If someone knocks the underwater camera, its slipping clutch lets it swing on and tear its leads. Provide a fixed stop on the column's starboard bearing cap, for 10 units a year in fresh water.

Look along the tilt axis, with x aft and y up from it. A 6 mm pin in the camera's mount circles the axis at radius 19 and stands straight forward when the camera looks ahead. The camera works over ±90°, and contact should come at 93°.

Heights are from the cap's flange, which is 44 mm across. A collar 29 mm across rises from its middle. Four M3 screws hold the flange at x ±13, y ±13; their heads are 3 mm high, and longer screws may replace them. The pin's end passes at 3.5 mm, and the mount's face at 11 mm. A knock can put 16 N m on the stop.

The pin needs 186° of free travel, so the stop is a sector on the aft side. Half its angle is 180 − 93° less the pin's own half-width of 9.1°, which gives 77.9° to each side.

It is cut from 7.9 mm 316 plate. The pin passes 3.5 mm above the flange to clear the screw heads, so a thin plate would lie under it untouched. This one overlaps the pin by 4.4 mm and stays 3 mm below the camera's mount, enough for low screw heads.

The inner radius of 15 mm clears the collar by 0.5 mm, and the outer radius of 22 mm matches the flange. The two aft M3 screws, made longer, hold stop and cap together, through drilled 3.4 mm holes.

At 16 N m the pin pushes with 840 N. The nearer screw takes 840 × 32 / 26 = 1,030 N, about 205 MPa in shear. That is the weak link, and it must hold: a broken screw frees the stop and loosens the bearing cap. Screws of class A4-70 yield in shear at about 0.58 × 450 = 260 MPa, so they hold; A4-50 ones yield at about 0.58 × 210 = 120 MPa and must not be used here.

The part in build123d (millimetres):

```python
"""Tilt stop. A sector under the starboard cap's two rear screws: it saves the camera's and the lamps' leads when the clutch slips."""

import math
from typing import NamedTuple
from build123d import *

DOWN = (0, 0, -1)
SIDES = (-1, 1)
CLEARANCE = {2: 2.4, 2.5: 2.9, 3: 3.4, 4: 4.5, 5: 5.5, 6: 6.6, 8: 9}
TILT_RANGE = 90
STOP_OVERRUN = 3
TILT_STOP_R = 19
TILT_STOP_PIN = (6, 20)
TILT_STOP_T = 7.94
CROSS_BORE = 30
TILT_CAP = (44, 5)
TILT_SCREW_AT = 13


class Bore(NamedTuple):
    """A hole from "at" along "along". A tapped one has the size d over its thread and the tap drill's size below."""

    at: tuple
    along: tuple
    d: float
    depth: float
    thread: float = 0
    pitch: float = 0
    sink: float = 0
    seat: tuple = (0, 0)
    through: bool = True
    reamed: bool = False

    @property
    def core(self):
        return round(self.d - self.pitch + 0.001, 2 if self.d < 3 else 1) if self.thread else self.d


def clear(at, along, m, depth, sunk=False, seat=(0, 0)):
    """A clearance hole for a metric screw; countersunk to ISO 10642, or counterbored."""
    return Bore(at, along, CLEARANCE[m], depth, sink=2.24 * m * sunk, seat=seat)


def drill(bores):
    """Cuts the holes out of the piece that is being built."""
    tools = []
    for b in bores:
        wall = [(b.core / 2, b.depth), (0, b.depth + (0 if b.through else 0.3 * b.core))]
        if 0 < b.thread < b.depth:
            wall = [(b.d / 2, b.thread), (b.core / 2, b.thread), *wall]
        elif b.thread:
            wall[0] = (b.d / 2, b.depth)
        if b.seat[0]:
            mouth = [(b.seat[0] / 2, 0), (b.seat[0] / 2, b.seat[1]), (b.d / 2, b.seat[1])]
        else:
            mouth = [(b.sink / 2, 0), (b.d / 2, (b.sink - b.d) / 2)] if b.sink else [(b.d / 2, 0)]
        face = Face(Wire.make_polygon([(r, 0, z) for r, z in [(0, 0), *mouth, *wall]]))
        tools.append(Solid.revolve(face, 360, Axis.Z).moved(Location(Plane(b.at, z_dir=b.along))))
    add(tools, mode=Mode.SUBTRACT)


TILT_SCREWS = [(s * TILT_SCREW_AT, t * TILT_SCREW_AT) for s in SIDES for t in SIDES]
TILT_STOP_SCREWS = [clear((x, y, TILT_STOP_T), DOWN, 3, TILT_STOP_T) for x, y in TILT_SCREWS if x > 0]
TILT_STOP_HALF = 180 - TILT_RANGE - STOP_OVERRUN - math.degrees(math.asin(TILT_STOP_PIN[0] / 2 / TILT_STOP_R))

with BuildPart() as part:
    with BuildSketch(Plane.XZ.rotated((0, 0, -TILT_STOP_HALF))):
        with Locations((CROSS_BORE / 2, 0)):
            Rectangle((TILT_CAP[0] - CROSS_BORE) / 2, TILT_STOP_T, align=Align.MIN)
    revolve(axis=Axis.Z, revolution_arc=2 * TILT_STOP_HALF)
    drill(TILT_STOP_SCREWS)

result = part.part
```
